- Stiffens the round deck that carries a satellite's equipment frame at launch.
- Datum: the deck's underside and the middle of the rib's length. The deck is 19 mm thick.
- The rib runs 190 mm beside the deck's centre.
- The deck rests on a ledge with a radius of 516 mm. The rib must stay inside it.
- Two ribs, 12.7 mm thick, cross it at 190 mm to either side of the middle. There they fill the space from the deck down to 55 mm, and are open below that.
- Posts above press with up to 8 kN on each crossing, at 8 g along and 2 g across. The two ribs that meet there share this; allow 5 kN for this one.
- A cone-shaped hull wall narrows below the deck's rim.
- Eight a year.

Between the crossings the rib bends under 5 kN × 290 mm = 1.45 kN m. A plate 12.7 mm thick and 110 mm deep takes this at 57 MPa even without the deck's help. Welded 6061-T6 yields at about 110.

The slots are the weak places. They open upward, 55 mm deep and 13.1 mm wide, so the rib slides up over the crossing ones with 0.4 mm of play. What remains is the lower half, with the welded deck above as the other chord. These lie 92 mm apart, so the lower half carries 16 kN on 700 mm², or 23 MPa.

Toward the ledge the bending fades. The depth therefore falls from 110 mm, at 210 mm from the middle, to 28 mm at the ends. That saves weight and follows the hull's cone. The 940 mm length leaves 6.6 mm to the ledge at the corners. The flat outline is cut by laser in one go.

The part in build123d (millimetres):

```python
"""Cross rib."""

from build123d import *

Z = Vector(0, 0, 1)
CUT = Mode.SUBTRACT
ON_FLOOR = (Align.CENTER, Align.CENTER, Align.MIN)
DECK_RIB_H, DECK_RIB_T = 110, 12.7  # height and thickness; the ribs are halved where they cross
DECK_RIB = [(470, 0), (470, -28), (210, -DECK_RIB_H)]  # half its outline
POST_AT_XY = 190
POST_PLAY = 0.4


def broken(points):
    """The outline with its chamfers cut."""
    out = []
    for before, here, after in zip([points[-1], *points], points, [*points[1:], points[0]]):
        corner = Vector(here[:2])
        out += [corner + (Vector(p[:2]) - corner).normalized() * here[2] for p in (before, after)] if len(here) > 2 else [corner]
    return [(p.X, p.Y) for p in out]


def section_of(points, plane=Plane.XZ):
    with BuildSketch(plane) as sketch:
        with BuildLine():
            Polyline(*broken(points), close=True)
        make_face()
    return sketch.sketch


def cut_plate(outline, thickness, rounds=(), corner=0.0):
    """A flat piece on z = 0; rounds are its holes, (d, x, y)."""
    with BuildPart() as part:
        with BuildSketch() as sketch:
            add(section_of(outline, Plane.XY))
            if corner:
                fillet(sketch.vertices(), corner)
            for d, x, y in rounds:
                with Locations((x, y)):
                    Circle(d / 2, mode=CUT)
        extrude(amount=thickness, dir=Z)
    return part.part


slots_at = 0

with BuildPart() as part:
    add(cut_plate([*DECK_RIB, *((-x, y) for x, y in DECK_RIB[::-1])], DECK_RIB_T))
    with Locations((0, slots_at)), GridLocations(2 * POST_AT_XY, 0, 2, 1):
        Box(DECK_RIB_T + POST_PLAY, DECK_RIB_H, DECK_RIB_T, align=ON_FLOOR, mode=CUT)

result = part.part
```
